- Job: closes the gear room of a small servo, carries the upper shaft ends and fixes the servo to its host.
- Datum: the flat seam with the middle case, z = 0; x from mid-length.
- Host: opening 40.5 × 20.5, screws in 4.5 holes on 48.5 × 10, open to the ends.
- Middle case: M2 threads on 35.5 × 15.5; spigots 2.98 across and 1.2 high at (−17.75, −7.75) and (17.75, 7.75).
- Screws: four M2 × 16 from above, heads 3.8 across and 2 high, each on an O-ring 2 × 0.5.
- Output at x = 10.2: 6 × 15 × 5 bearing from z = 7.4, loaded with 650 N; 5.99 shaft with an O-ring of 0.8 cord above it; the arm's spline starts at 14.4.
- Bushes 5.04 across from z = 7.4: 3.5 long at x = −0.8 (440 N), 2.3 long at x = −9.8.
- Gears: 17.45 across at the output up to z = 4.1; 14.76 across at x = −0.8 up to 7.15.
- Splash, grit, 85 °C. Yearly need: 10,000.

The 650 N at the bearing should reach the host through one piece, so the ears, 3 mm thick and 54.5 mm over both, are part of this case. I mill it from 6061-T6: the outside first, then the gear room with the bearing seat, bush seats and sockets in one set-up, so that the shafts stay parallel. It is anodised black.

The bearing ends at z = 12.4, and the relief and seal gland above it reach 13.5. The top face is at 13.2, so a boss 13 mm across and 1.2 mm high covers the gland.

A well in the roof saves mass and leaves a 6.6 mm rib round the two bushes. The roof is 1.2 mm thick over the well, and 0.8 mm under the label recess. One spigot socket is round and the other 0.1 mm longer than wide, to take up scatter in their distance. The screw heads sit in corner pockets, each over its own O-ring gland.

The part in CadQuery (millimetres):

```python
"""Top case. Origin on its seam face."""

import math
import cadquery as cq

LENGTH, WIDTH, CORNER_R = 40, 20, 1.2
TOP_H = 13.2
EAR_SPAN, EAR_T, EAR_R = 54.5, 3, 2
MOUNT_X, MOUNT_Y, MOUNT_D, MOUNT_SLOT = 48.5, 10, 4.5, 2.6  # standard-size servo mounting pattern
BOSS_D, BOSS_H, BOSS_CHAMFER = 13, 1.2, 0.4
TOP_CHAMFER = 0.7
EDGE_BREAK, SLOT_BLEND = 0.1, 0.2  # along the seams and round the ears, and at the mouths of their slots
NOTCH = 4.6
NOTCH_DEPTH = 1.9
NOTCH_R = 2.1
LABEL_X, LABEL_L, LABEL_W, LABEL_R, LABEL_DEPTH = -5.8, 11.6, 15.6, 0.8, 0.4
SCREW_X, SCREW_Y = 35.5, 15.5
SCREW_CLEAR = 2.2
SEAT_D, SEAT_DEPTH = 4.2, 0.3
SCREW_GLAND_D = 3.15
SCREW_GLAND_DEPTH = 0.4
LEAD_IN = 0.3
ROOM_L, ROOM_W, ROOM_SUNK = 38.2, 17.8, 3.9
SPIGOT_D = 3
SPIGOT_H = 1.2
SPIGOT_SLOT = 0.1  # the socket at the output end is so much longer than wide
WELL_L = 35.2  # of the well in the roof, which keeps clear of the corner pockets
ROOF_T, RIB_W, ROOF_WELL_END, ROOF_WELL_R = 1.2, 6.6, 2.4, 2.2
MESH_1 = (0.3, 8, 52, 0.45, -0.45)
OUTPUT_X = 10.2
CENTRE_X = OUTPUT_X - 11  # with its shift the last mesh works at 23.3 degrees
MOTOR_X = CENTRE_X - MESH_1[0] * (MESH_1[1] + MESH_1[2]) / 2
GEAR_GAP = 0.25
END_FLOAT = 0.15
FIRST_W, SECOND_W, THIRD_W, OUTPUT_W = 1, 1.3, 2.8, 5  # face widths
PINION_PROUD = 0.1
BUSH_D = 5
BUSH_L = 2.3
LONG_BUSH_L = 3.5
BUSH_PROUD = 0.2
FIRST_Z = BUSH_PROUD  # heights from here to CEILING count from the gear room's floor, ROOM_SUNK below the seam
SECOND_Z = FIRST_Z + FIRST_W + GEAR_GAP
OUTPUT_Z = SECOND_Z + SECOND_W + GEAR_GAP
THIRD_Z = OUTPUT_Z + OUTPUT_W + GEAR_GAP
PINION_TOP = THIRD_Z + THIRD_W + PINION_PROUD
CEILING = PINION_TOP + END_FLOAT
UPPER_BEARING = (6, 15, 5, 8.9)
SEAT_PRESS = 0.01
UPPER_SEAT_D = UPPER_BEARING[1] - SEAT_PRESS
RELIEF_D = 10.5
RELIEF_H = 0.2
OUTLET_D = 6.2
SHAFT_GLAND_D = 7.35
SHAFT_GLAND_H = 1.1


def level(z, x=0):
    return cq.Workplane("XY", origin=(x, 0, z))


def bore_seat(x, z, diameter, depth):
    """A flat-bottomed bore with a lead-in, as a body to cut with: mouth at height z, toward +Z."""
    return (
        cq.Workplane("XZ", origin=(x, 0, z))
        .polyline([(0, 0), (0, depth), (diameter / 2, depth), (diameter / 2, LEAD_IN), (diameter / 2 + LEAD_IN, 0)])
        .close()
        .revolve(360, (0, 0, 0), (0, 1, 0))
    )


def ears():
    return (
        level(0)
        .rect(EAR_SPAN, WIDTH)
        .extrude(EAR_T)
        .edges("|Z")
        .fillet(EAR_R)
        .rarray(MOUNT_X, MOUNT_Y, 2, 2)
        .circle(MOUNT_D / 2)
        .cutBlind(EAR_T)
        .rarray(EAR_SPAN, MOUNT_Y, 2, 2)
        .rect(EAR_SPAN - MOUNT_X, MOUNT_SLOT)
        .cutBlind(EAR_T)
        .edges("|Z")
        .filter(
            lambda e: abs(e.Center().x) > EAR_SPAN / 2 - 0.01
            and abs(e.Center().y) < MOUNT_Y / 2 + MOUNT_SLOT / 2 + 0.01
        )
        .fillet(SLOT_BLEND)
        .faces("<Z or >Z")
        .edges()
        .chamfer(EDGE_BREAK)
    )


def notched_top():
    """The top of the case less the four pockets for the screw heads."""
    z = TOP_H - NOTCH_DEPTH
    pockets = (
        level(z)
        .rarray(LENGTH, WIDTH, 2, 2)
        .rect(2 * NOTCH, 2 * NOTCH)
        .extrude(NOTCH_DEPTH)
        .edges("|Z")
        .fillet(NOTCH_R)
    )
    return level(z).rect(LENGTH, WIDTH).extrude(NOTCH_DEPTH).cut(pockets).edges(">Z").chamfer(TOP_CHAMFER)


def roof_well():
    """It leaves a rib for the two bushes, which runs on into the wall round the bearing."""
    rib = level(0, (OUTPUT_X + MOTOR_X) / 2).slot2D(OUTPUT_X - MOTOR_X + RIB_W, RIB_W).extrude(TOP_H)
    return (
        level(0)
        .slot2D(WELL_L, ROOM_W)
        .extrude(TOP_H - ROOF_T)
        .cut(level(0, ROOF_WELL_END).box(LENGTH, WIDTH, TOP_H, centered=(False, True, False)))
        .cut(rib)
        .edges("|Z")
        .edges(">X")
        .fillet(ROOF_WELL_R)
    )


CORNERS = [(sx * SCREW_X / 2, sy * SCREW_Y / 2) for sx in (-1, 1) for sy in (-1, 1)]
SPIGOTS = [CORNERS[0], CORNERS[3]]

ceiling = CEILING - ROOM_SUNK
body = (
    level(EAR_T / 2)
    .rect(LENGTH, WIDTH)
    .extrude(TOP_H - NOTCH_DEPTH - EAR_T / 2)
    .edges("|Z")
    .fillet(CORNER_R)
)
label = level(TOP_H, LABEL_X).rect(LABEL_L, LABEL_W).extrude(-LABEL_DEPTH).edges("|Z").fillet(LABEL_R)
case = (
    ears()
    .union(body)
    .union(notched_top())
    .cut(label)
    .copyWorkplane(level(TOP_H, OUTPUT_X))
    .circle(BOSS_D / 2)
    .extrude(BOSS_H)
    .edges(">Z")
    .chamfer(BOSS_CHAMFER)
)

# Gear room and the well in its roof
case = case.cut(level(0).slot2D(ROOM_L, ROOM_W).extrude(ceiling)).cut(roof_well())

# Bearing seat with its relief, shaft seal gland, bush seats and the sockets for the spigots
case = case.cut(bore_seat(OUTPUT_X, ceiling, UPPER_SEAT_D, UPPER_BEARING[2]))
for diameter, depth in ((RELIEF_D, RELIEF_H), (SHAFT_GLAND_D, SHAFT_GLAND_H)):
    case = case.cut(level(ceiling + UPPER_BEARING[2], OUTPUT_X).circle(diameter / 2).extrude(depth))
case = case.copyWorkplane(level(TOP_H + BOSS_H, OUTPUT_X)).hole(OUTLET_D)
for x, depth in ((CENTRE_X, LONG_BUSH_L), (MOTOR_X, BUSH_L)):
    case = case.cut(bore_seat(x, ceiling, BUSH_D, depth))
# The slotted socket points at the opposite spigot, so it only keeps the top case from turning about that one
slot_angle = math.degrees(math.atan2(SPIGOTS[1][1], SPIGOTS[1][0]))
case = (
    case.copyWorkplane(level(0))
    .pushPoints([SPIGOTS[0]])
    .circle(SPIGOT_D / 2)
    .pushPoints([SPIGOTS[1]])
    .slot2D(SPIGOT_SLOT + SPIGOT_D, SPIGOT_D, slot_angle)
    .cutBlind(SPIGOT_H + LEAD_IN)
)

# Screw holes with a seat for the head and a gland for its seal
case = (
    case.copyWorkplane(level(TOP_H - NOTCH_DEPTH))
    .rarray(SCREW_X, SCREW_Y, 2, 2)
    .cboreHole(SCREW_CLEAR, SEAT_D, SEAT_DEPTH)
    .rarray(SCREW_X, SCREW_Y, 2, 2)
    .hole(SCREW_GLAND_D, SEAT_DEPTH + SCREW_GLAND_DEPTH)
)

result = case
```
